- Carries one motor of a cargo quadcopter. Distances run along the arm from the craft's centre, where four arms meet at right angles.
- Clamped between two flat plates out to 100 mm, by M4 bolts at 48 and 85 mm and a 4 mm pin at 66 mm.
- Motor at 339.4 mm: four M4 screws from below on a 30 mm circle, at 45° to the arm. A screw and its 8.5 mm washer project 2.4 mm under the middle of the motor's foot.
- On top, a cable cover is held from below by 2.2 mm screws at 173 and 191 mm, and a speed controller by M2.5 screws at 245 and 263 mm. The controller's cradle straddles the arm with 20.8 mm between its skirts.
- Load: 75 N upward at the motor, torque of 2.5 N m either way, constant vibration.
- 2,400 a year, the same part at every corner. Outdoors.

Bending at the clamp governs: 75 N × 239 mm = 17.9 N m. The cradle allows a 20 mm width, and at 10 mm thick the solid section has a 333 mm³ modulus and sees 54 MPa; across the outer bolt hole it is 73 MPa at most. 7075-T6 leaves a wide margin for fatigue. I rout the arm from plate as one piece, with no separate mount or clamp.

A solid arm would weigh about 220 g. Pockets 8.5 mm deep in the underside take off about a quarter and leave a 1.5 mm skin on top. Eight of them are triangles pointing alternately left and right, so the rib between them zigzags and resists twist. Near the body they are 9 mm wide with blunt tips; towards the motor, where the moment fades, they grow to 16 mm. The cover and controller screws pass through the skin with their heads in the pockets.

The head widens to 33 mm, which leaves 3.7 mm of metal outside the motor screws. A 12 mm hole clears the motor's end screw. The root is a right-angled point, so four arms nest together.

The model, in CadQuery:

```python
"""Arm. One piece for all four corners."""

import math
import cadquery as cq

ARM_FLOOR = 1.5
ARM_POCKET_R = 2.2
ARM_T = 10
M25_CLEAR = 2.8
M4_CLEAR = 4.3
MOTOR_XY = 240
MOTOR_S = MOTOR_XY * math.sqrt(2)  # s runs along an arm from the centre, v across it
ARM_W, ARM_HEAD_W, ARM_TIP_S = 20, 33, 387.5
ARM_FLARE_S, ARM_HEAD_S = 292, (322, 352)
ARM_ROOT_GAP = 0.15  # the mitred roots all but meet, and key each other
ARM_CELL_S, ARM_CELL_PITCH = 173, 18  # triangular pockets, which leave a zigzag rib against twist
ARM_CELLS = [(27, 9, 8), (28, 10, 9), (28, 11, 9), (28, 13, 7), (29, 14, 5), (29, 15, 4), (30, 16, 3), (30, 16, ARM_POCKET_R)]
ARM_END_POCKETS = [[(14, 4), (17, 7.5), (42, 7.5)], [(313, 9), (324, 11)], [(356, 12), (380, 0)]]  # left halves: in the clamp, before and beyond the motor
ARM_BOLT_S, ARM_PIN_S = (48, 85), 66  # the bolts clamp an arm; its pin locates it and takes the shear into both plates
PIN_D = 4
MOTOR_PCD, MOTOR_RELIEF_D = 30, 12  # standard motor foot, four M4 on a 30 circle
COVER_SCREW_S, ESC_SCREW_S = ([ARM_CELL_S + k * ARM_CELL_PITCH for k in cells] for cells in ((0, 1), (4, 5)))  # from below, with their heads in the arm's pockets


def prism(corners, height):
    """A solid on XY through corners (x, y, radius)."""
    body = cq.Workplane("XY").polyline([c[:2] for c in corners]).close().extrude(height)
    for x, y, radius in corners:
        body = body.edges(cq.selectors.NearestToPointSelector((x, y, height / 2))).fillet(radius)
    return body


def flipped(corners, sx, sy):
    return [(sx * x, sy * y, *rest) for x, y, *rest in corners]


def polar(radius, angle):
    return radius * math.cos(math.radians(angle)), radius * math.sin(math.radians(angle))


def arm_cell(k, length, width, apex_r):
    s, v = ARM_CELL_S + k * ARM_CELL_PITCH, (-1) ** k * width / 2
    return [(s - length / 2, -v), (s + length / 2, -v), (s, v, apex_r)]


ARM_POCKETS = [arm_cell(k, *cell) for k, cell in enumerate(ARM_CELLS)] + [half + flipped([c for c in half if c[1]], 1, -1)[::-1] for half in ARM_END_POCKETS]
MOTOR_HOLES = [polar(MOTOR_PCD / 2, a) for a in range(45, 360, 90)]

side = [(ARM_ROOT_GAP + ARM_W / 2, ARM_W / 2, 2), (ARM_FLARE_S, ARM_W / 2, 90), (ARM_HEAD_S[0], ARM_HEAD_W / 2, 6), (ARM_HEAD_S[1], ARM_HEAD_W / 2, 6)]
arm = prism([(ARM_ROOT_GAP, 0, 2), *flipped(side, 1, -1), (ARM_TIP_S, 0, 2.2), *side[::-1]], ARM_T)
for places, d in ((ARM_BOLT_S, M4_CLEAR), ([ARM_PIN_S], PIN_D), (COVER_SCREW_S + ESC_SCREW_S, M25_CLEAR), ([MOTOR_S], MOTOR_RELIEF_D)):
    arm = arm.faces(">Z").workplane(origin=(0, 0, 0)).pushPoints([(s, 0) for s in places]).hole(d)
arm = arm.faces(">Z").workplane(origin=(0, 0, 0)).pushPoints([(MOTOR_S + x, y) for x, y in MOTOR_HOLES]).hole(M4_CLEAR)
for corners in ARM_POCKETS:
    # A corner without a radius of its own takes the given one.
    arm = arm.cut(prism([(*corner, ARM_POCKET_R)[:3] for corner in corners], ARM_T - ARM_FLOOR))

result = arm
```
